This part holds two servos at right angles in a small walking robot: at the left hip and, turned over, at the right ankle. That makes 400 a year.

Datum: x outboard and z up from the roll axis, y back from the pitch axis. The roll servo's output faces back, the pitch servo's outboard. Keep the pitch axis no more than 15 mm below the roll axis, and the block within 8 mm below that.

Servo: case 23 × 11.5 × 21 mm, axis 5.75 mm from one end; ears 14.5 mm up and 2 mm thick, with holes 28 mm apart for 2 × 8 mm tapping screws.

Neighbouring forks straddle the block, with inner faces at y −6.05 and 21.05, and at x −5.7 and 21.4. Their cheeks end round, at most 6.2 mm past the roll axis and 7 mm past the pitch axis. Opposite each output they turn on a steel pin that you hold by its 3.08 mm knurled shank, 1.9 mm long. Above the hip a bridge lies 9.4 mm over the roll axis, from x −2.25 to 11.25, with its lower outer edge bevelled 3 mm wide and 1.8 mm high, and the block rolls 20° outward. Each servo stalls at 0.18 N m.

Leg length counts, so the two servos lie as close as a wall allows. Each pocket is 11.8 mm wide, and with 1.5 mm between them the axes are 13.3 mm apart. The floor under the pitch servo is 1.4 mm and ends 7.3 mm below its axis.

Sintered PA12 suits the two crossing pockets, which would need side cores in a mould. It is built on its front wall, so that the roll bore stands upright.

Both servos go in bottom first until their ears seat. The roll servo is screwed at both ears, its inner one on a bracket outside the block; the pitch servo is screwed at its far ear. A lip over the roll servo's outer end closes the pocket there, while the rest of the top stays open under the bridge. The pins press into 3.0 mm bores in walls of nearly 2 mm. Sintering holds a bore only to about 0.2 mm either way, too coarse for a press of 0.08 mm: both bores are therefore sintered at 2.7 mm, which comes out at 2.9 mm at most, and then reamed to 3.0 mm. Their chamfers are 0.35 mm, so that reaming leaves the pins a lead-in of 0.2 mm. The bracket has a groove for the root of the roll servo's lead; the pitch pocket is open at the front, where its servo's lead comes out.

The model, in CadQuery:

```python
"""Left block."""

import math
import cadquery as cq

SERVO_W = 11.5
SERVO_L = 23
BOSS_H = 24
NEAR, FAR = SERVO_W / 2, SERVO_L - SERVO_W / 2
EAR_Z = 14.5
EAR_OUT = 4.5
EAR_HOLE_OUT = 2.5
NEAR_EAR, FAR_EAR = -NEAR - EAR_HOLE_OUT, FAR + EAR_HOLE_OUT  # holes 28 apart
LEAD_Z, LEAD_GROOVE = 1.6, (1.1, 3.6)  # the way for the lead's root down a pocket's end wall: depth from the case, width
FIT = 0.15  # round a servo in its pocket
POCKET = NEAR + FIT
LEAD_IN = 0.4
IDLE_WALL = 2
PIVOT_BORE, PIVOT_REAMED = 2.7, 3  # as sintered; as reamed for the press of the pins
PILOT_D = 1.6
BOSS_D = 4.8
PILOT_DEEP = 6.8
BLOCK_H, BLOCK_OUT, PLATE_T = 13.3, 19.5, 1.4
PITCH_X = -3.4
ROLL_Y = -NEAR + IDLE_WALL
LIP_W, LIP_T = 4.5, 1.2
BRACKET_T, BRACKET_L, BRACKET_FOOT = 2.2, 7, 0.8  # carries the boss for the roll servo's inner ear; its foot passes the cheek of the fork on the pitch axis
BLOCK_BEVEL = (1, 2.5)


def brick(x0, x1, y0, y1, z0, z1):
    return cq.Workplane("XY", origin=(x0, y0, z0)).box(x1 - x0, y1 - y0, z1 - z0, centered=False)


def post(d, z0, z1, x=0):
    return cq.Workplane("XY", origin=(x, 0, z0)).circle(d / 2).extrude(z1 - z0)


def bore(d, mouth, end, x=0, lead=0.3):
    """A hole along z with a chamfered mouth."""
    way = math.copysign(1, end - mouth)
    return (
        cq.Workplane("XZ")
        .polyline([(0, mouth), (d / 2 + lead, mouth), (d / 2, mouth + way * lead), (d / 2, end), (0, end)])
        .close()
        .revolve(360, (0, 0), (0, 1))
        .translate((x, 0, 0))
    )


def funnel(length, width):
    """The lead-in of an oblong pocket whose mouth lies on z = 0."""
    return (
        cq.Workplane("XY")
        .rect(length + 2 * LEAD_IN, width + 2 * LEAD_IN)
        .workplane(offset=-LEAD_IN)
        .rect(length, width)
        .loft(ruled=True)
    )


def servo_pocket(near_screw=True):
    """Room for a servo that goes in bottom first until its ears seat, with a groove for the root of its lead. Beside a screw in the near ear
    the groove has half its depth, and the far end gives the rest: the servo goes down against the far end and is then drawn on to its screws."""
    top, (deep, wide) = BOSS_H + 2, LEAD_GROOVE
    groove, end = (deep / 2, FAR + deep / 2) if near_screw else (deep, FAR + FIT)
    return (
        brick(-POCKET, end, -POCKET, POCKET, -FIT, top)
        .union(brick(-POCKET - EAR_OUT, end + EAR_OUT, -POCKET, POCKET, EAR_Z, top))
        .union(brick(-NEAR - groove, -NEAR, -wide / 2, wide / 2, LEAD_Z - 1.2, EAR_Z))
        .union(funnel(SERVO_L + 2 * FIT, 2 * POCKET).translate(((FAR - NEAR) / 2, 0, EAR_Z)))
    )


def ear_boss(x):
    return post(BOSS_D, EAR_Z - PILOT_DEEP - 1, EAR_Z, x)


def ear_pilot(x):
    return bore(PILOT_D, EAR_Z, EAR_Z - PILOT_DEEP, x)


def pivot_bore():
    return bore(PIVOT_BORE, -IDLE_WALL, 0, lead=0.2 + (PIVOT_REAMED - PIVOT_BORE) / 2)  # reaming leaves a lead-in of 0.2


def roll_seat():
    return cq.Location(cq.Plane((0, ROLL_Y, 0), (1, 0, 0), (0, 1, 0)))


def pitch_seat():
    return cq.Location(cq.Plane((PITCH_X, 0, -BLOCK_H), (0, 1, 0), (1, 0, 0)))


def make_left_block():
    """Holds a roll and a pitch servo at right angles: the left hip, and turned over the right ankle."""
    inner, rear, ear_y = PITCH_X - IDLE_WALL, FAR + FIT + PLATE_T, ROLL_Y + EAR_Z
    bottom = -BLOCK_H - POCKET - PLATE_T
    part = (
        brick(inner, BLOCK_OUT, -NEAR, rear, bottom, -POCKET)
        .union(brick(inner, BLOCK_OUT, -NEAR, ear_y, -POCKET, NEAR))
        .union(brick(BLOCK_OUT - LIP_W, BLOCK_OUT, ROLL_Y + 1, ear_y, NEAR, POCKET + LIP_T))
    )
    # bevel on the lower rear edge; at the hip the leg's leads pass below it
    bevel = (
        cq.Workplane("YZ")
        .polyline([(rear - BLOCK_BEVEL[0], bottom), (rear, bottom), (rear, bottom + BLOCK_BEVEL[1])])
        .close()
        .extrude(BLOCK_OUT, both=True)
    )
    part = part.cut(bevel)

    seat = pitch_seat()
    part = part.union(cq.Workplane(obj=post(BOSS_D, -IDLE_WALL, EAR_Z, FAR_EAR).val().moved(seat)))
    for tool in (servo_pocket(near_screw=False), ear_pilot(FAR_EAR), pivot_bore()):
        part = part.cut(cq.Workplane(obj=tool.val().moved(seat)))

    # bracket round the roll servo's inner end
    knee_z = -POCKET - PLATE_T
    bracket = (
        cq.Workplane("XZ", origin=(0, ear_y, 0))
        .polyline([
            (NEAR_EAR, 0), (NEAR_EAR - BOSS_D / 2 + 0.2, -1), (-POCKET - BRACKET_T, -POCKET), (inner - BRACKET_FOOT, knee_z), (inner, knee_z),
            (inner, BOSS_D / 2), (NEAR_EAR, BOSS_D / 2),
        ])
        .close()
        .extrude(BRACKET_L)
    )
    part = part.union(bracket)

    seat = roll_seat()
    for x in (NEAR_EAR, FAR_EAR):
        part = part.union(cq.Workplane(obj=ear_boss(x).val().moved(seat)))
    for tool in (servo_pocket(), ear_pilot(NEAR_EAR), ear_pilot(FAR_EAR), pivot_bore()):
        part = part.cut(cq.Workplane(obj=tool.val().moved(seat)))
    return part


result = make_left_block()
```
